On a ride-on scooter, the bar that carries both footrests hangs below the frame's two rails. This part joins the bar to one rail.

- From the top face of the foot bar, 30 mm wide, to the underside of the rail, 25 mm wide, is 110 mm. The two cross at right angles, and both are mild steel tube in a welded frame.
- When a rider mounts on the near side, it is pulled with 2.5 kN; on the far side, it is pushed with 1 kN.
- It works in dry conditions.
- 600 a year are needed.

Square mild steel tube of 25 × 25 × 1.5 mm is as wide as the rail, so two of its walls stand in line with the rail's side walls, and the pull doesn't have to bend the rail's thin underside. On the foot bar it leaves 2.5 mm at the front and back for a fillet weld.

The section is about 135 mm², so 2.5 kN gives 19 MPa. That leaves plenty for the bending that the bar passes on when it is loaded on one side.

It is sawn square to 110 mm. The welds close both ends, so a 4 mm hole halfway along one wall lets the hot air out.

The model, in CadQuery:

```python
"""Hanger."""

import cadquery as cq

TUBE = 25
RAIL_H = 40
VENT = 4
LIGHT_WALL = 1.5
RAIL_Z = 348
RAIL_UNDER = RAIL_Z - RAIL_H / 2
FOOT_Z = 225
FOOT_PAD = 7
FOOT_BAR_TOP = FOOT_Z - FOOT_PAD
VENTED = [(0, VENT, -1, 0)]
HANGER = (TUBE, TUBE, LIGHT_WALL, RAIL_UNDER - FOOT_BAR_TOP, VENTED)


def square_tube(width, height, wall, length, holes):
    """Along x, about the origin."""
    bore = (
        cq.Workplane("XY")
        .box(length, width - 2 * wall, height - 2 * wall)
        .edges("|X")
        .fillet(wall)
    )
    tube = cq.Workplane("XY").box(length, width, height).edges("|X").fillet(2 * wall).cut(bore)
    for x, d, side, sink in holes:
        face = cq.Plane(origin=(x, 0, side * height / 2), xDir=(1, 0, 0), normal=(0, 0, side))
        spot = tube.copyWorkplane(cq.Workplane(face)).pushPoints([(0, 0)])
        if sink:
            tube = spot.cskHole(d, sink, 90, depth=height / 2)
        else:
            tube = spot.hole(d, height / 2)
    return tube


result = square_tube(*HANGER)
```
